Please design the front half of the round lower cover of an indoor delivery robot; 1,200 a year. Datum: centre axis, floor z = 0, front −y.

- Outside radius 243, from z 40 to the covers above at z 300. The rear half starts at y = 0.6, with inside radius 240.
- Metal posts have outer faces at x ±235.5, from y −5 to 35, tapped M3 at y 8 and 22, z 118 and 240. The rear half is screwed through your part at y 22 and covers the screws at y 8.
- A lidar head, 50 across, stands at (0, −192) from z 214 to 249. It needs a clear view over at least 200°. The cover comes off forwards past it.
- Camera bezel: oblong plug 49.9 × 23.9 at z 276.
- Three flat panes with 7.9 plugs, 27 apart, at z 194.
- A 16 mm push switch at (−196, −108), z 226, pressed from above.

Expect shoes, chairs and wet cloths.

The lidar's view decides the shape. A deep slot runs round the front and ends about 34 mm before each seam. Its curved back wall leaves about 220° clear. The slot's floor and roof open outwards by 2° each, so it draws along y with the rest of the moulding. An opening in its back lets the skirt slide forwards off the lidar head.

I mould it in ABS with a 3 mm wall: tough enough for knocks, and the slot and tabs come in one piece. The panes need a flat seat on a round drum, so a shallow facet, leaning back 12°, runs up into the slot. The switch sits on the slot's floor.

Two tabs a side reach 31 mm behind the seam and lie on the posts, inside the 240 radius. Each has a countersunk hole at y 8, so that the screw's head stays below the rear half, and a plain hole at y 22. Tab, pane and switch holes are drilled in a jig.

The tab roots are cored from inside. Solid roots would thicken the wall to 7.4 mm at the seam, about two and a half times the rest, and the outside would sink there. So the wall keeps its 3 mm, and each tab hangs on a 1.6 mm web at the seam and on 1.6 mm ribs at its top, middle and bottom, which run about 30 mm forwards and end short of the slot. The web stands in the core's way, so each root needs a lifter, four in all. The tabs themselves stay solid, about 4.4 mm at most, since the rear half hides them.

The model, in CadQuery:

```python
"""Front skirt."""

import math
import cadquery as cq

SIDES = (1, -1)
FRONT = (0, -1, 0)
CLEAR = {3: 3.4, 4: 4.5, 5: 5.5, 6: 6.6}  # ISO 273 clearance holes
WALL = 3
SEAM = 0.6
DRAFT, RIB = 0.7, 1.6
BASE_R, SKIRT_Z, WAIST_Z = 243, 40, 300
SLOT_FLOOR_Z, SLOT_ROOF_Z, SLOT_SLOPE = 221, 254, 2
SLOT_BACK_R, SLOT_BACK_Y = 279, -172
TAB_ZS, TAB_H, TAB_L, TAB_HOLE_YS = (118, 240), 32, 31, (8, 22)
ROOT_L = 30  # the ribs that carry a tab end short of the lidar slot
CAMERA_Z, CAMERA_WINDOW = 276, (50, 24)
EYE_Z, EYE_PITCH, EYE_D, SCOOP_Z, SCOOP_LEAN = 194, 27, 8, 175, 12
SEAM_SLIT = (4, 28)
SEAM_SLIT_Z = 276
SWITCH_AT, SWITCH_D = (-196, -108), 16
SIDE_POST = (15, 40)
SIDE_POST_AT = (228, 15)
TAB_X = SIDE_POST_AT[0] + SIDE_POST[0] / 2
LIDAR_Y = -192
LIDAR_D = 50


def rib(point, way, along, length, height):
    """A drafted rib whose free edge lies at point, and whose root lies along way."""
    growth = 2 * height * math.tan(math.radians(DRAFT))
    return (
        cq.Workplane(cq.Plane(point, along, way))
        .rect(length, RIB)
        .workplane(offset=height)
        .rect(length + growth, RIB + growth)
        .loft()
    )


def bores(plane, points, d, depth):
    """Holes of one size from plane, along its normal."""
    return cq.Workplane(plane).pushPoints(points).circle(d / 2).extrude(depth)


def half_space(plane, offset, way):
    """A block that fills one side of a plane: way is 1 along its normal, -1 against it."""
    return cq.Workplane(plane).workplane(offset=offset).rect(6 * BASE_R, 6 * BASE_R).extrude(way * 3 * BASE_R)


def level(z):
    """The level plane at z, with its x axis to the back, where the seams of the cylinders lie."""
    return cq.Plane((0, 0, z), (0, 1, 0), (0, 0, 1))


SLOT_FLOOR = cq.Plane.named("XY", (0, -BASE_R, SLOT_FLOOR_Z)).rotated((SLOT_SLOPE, 0, 0))
SLOT_ROOF = cq.Plane.named("XY", (0, -BASE_R, SLOT_ROOF_Z)).rotated((-SLOT_SLOPE, 0, 0))
SCOOP = cq.Plane.named("XZ", (0, -BASE_R, SCOOP_Z)).rotated((-SCOOP_LEAN, 0, 0))
EYES = [(k * EYE_PITCH, (EYE_Z - SCOOP_Z) / math.cos(math.radians(SCOOP_LEAN))) for k in (-1, 0, 1)]


def front_drum(inset):
    """The base with its lidar slot and sensor scoop; with an inset, the room inside it."""
    radius = BASE_R - inset
    brow = (
        cq.Workplane(level(SLOT_FLOOR_Z))
        .circle(radius)
        .extrude(WAIST_Z - SEAM - SLOT_FLOOR_Z + inset)
        .intersect(half_space(SLOT_ROOF, inset, 1))
        .faces("<Z")
        .edges()
        .fillet(4 - inset)
    )
    drum = (
        cq.Workplane(level(SKIRT_Z - inset))
        .circle(radius)
        .extrude(WAIST_Z)
        .intersect(half_space(SLOT_FLOOR, -inset, -1))
        .intersect(half_space(SCOOP, -inset, -1))
        .faces(">Z")
        .edges()
        .fillet(6 - inset)
    )
    slot_h = SLOT_ROOF_Z - SLOT_FLOOR_Z + 30
    slot_back = (
        cq.Workplane(level(SLOT_FLOOR_Z - 15))
        .circle(radius)
        .extrude(slot_h)
        .intersect(
            cq.Workplane(level(SLOT_FLOOR_Z - 15))
            .center(SLOT_BACK_Y + SLOT_BACK_R, 0)
            .circle(SLOT_BACK_R - inset)
            .extrude(slot_h)
        )
    )
    return drum.union(slot_back).union(brow)


def front_skirt_moulding():
    tabs = cq.Workplane("XY")
    for z in TAB_ZS:
        tabs = tabs.union(
            cq.Workplane("YZ")
            .polyline([
                (TAB_L, z - TAB_H / 2),
                (TAB_L, z + TAB_H / 2),
                (-RIB, z + TAB_H / 2 + 0.4),
                (-RIB, z - TAB_H / 2 - 0.4),
            ])
            .close()
            .extrude(BASE_R, both=True)
        )
        # In front of the seam only a web and three ribs carry the tab, so that the wall outside them doesn't sink
        for s in SIDES:
            for k in (-1, 0, 1):
                root = (s * (TAB_X - 1), -(ROOT_L + RIB) / 2, z + k * TAB_H / 2)
                tabs = tabs.union(rib(root, (s, 0, 0), FRONT, ROOT_L, 8))
    band = (
        cq.Workplane("XY")
        .circle(BASE_R - WALL / 2)
        .extrude(WAIST_Z)
        .intersect(half_space("XZ", 0, 1))
        .union(cq.Workplane("XY").circle(BASE_R - WALL).extrude(WAIST_Z))
        .cut(
            cq.Workplane("XY")
            .polyline([(TAB_X - 0.7, -75), (TAB_X + 0.7, 65), (-TAB_X - 0.7, 65), (0.7 - TAB_X, -75)])
            .close()
            .extrude(WAIST_Z)
        )
    )
    tabs = tabs.intersect(band).intersect(front_drum(WALL - 1))

    skirt = front_drum(0).cut(front_drum(WALL)).intersect(half_space("XZ", 0, 1)).union(tabs)

    # The lidar's head comes in through the back of the slot
    nose, half = LIDAR_Y + BASE_R - LIDAR_D / 2 - 1, LIDAR_D / 2
    head = (
        cq.Sketch()
        .polygon([
            (-half - 10, nose + 70),
            (-half + 1, nose),
            (half - 1, nose),
            (half + 10, nose + 70),
            (-half - 10, nose + 70),
        ])
        .vertices("<Y")
        .fillet(half)
    )
    skirt = skirt.cut(cq.Workplane(SLOT_ROOF).workplane(offset=-0.5).placeSketch(head).extrude(-42))

    skirt = skirt.cut(
        cq.Workplane("XZ", origin=(0, -BASE_R + 10, 0))
        .center(0, CAMERA_Z)
        .slot2D(*CAMERA_WINDOW)
        .extrude(12)
    )

    # slits in the side seams, above the tabs
    depth, back = SEAM_SLIT[0], SEAM_SLIT[1] / 2
    front = back - 2 * depth / math.tan(math.radians(85))
    return skirt.cut(
        cq.Workplane("YZ")
        .center(0, SEAM_SLIT_Z)
        .polyline([(depth, -back), (depth, back), (-depth, front), (-depth, -front)])
        .close()
        .extrude(BASE_R + 1, both=True)
    )


skirt = (
    front_skirt_moulding()
    .cut(bores(cq.Plane.named("YZ", (-BASE_R, 0, 0)), [(y, z) for y in TAB_HOLE_YS for z in TAB_ZS], CLEAR[3], 2 * BASE_R))
    .cut(bores(SLOT_FLOOR, [(SWITCH_AT[0], SWITCH_AT[1] + BASE_R)], SWITCH_D + 0.25, -WALL))
    .cut(bores(SCOOP, EYES, EYE_D, -WALL))
)
for s in SIDES:
    for z in TAB_ZS:
        tip = cq.Vector(s * (BASE_R - WALL - 2.36), TAB_HOLE_YS[0], z)
        skirt = skirt.cut(cq.Workplane(obj=cq.Solid.makeCone(1.5, 3.86, 2.36, tip, cq.Vector(s, 0, 0))))  # ISO 10642 M3, sunk 0.5

result = skirt
```
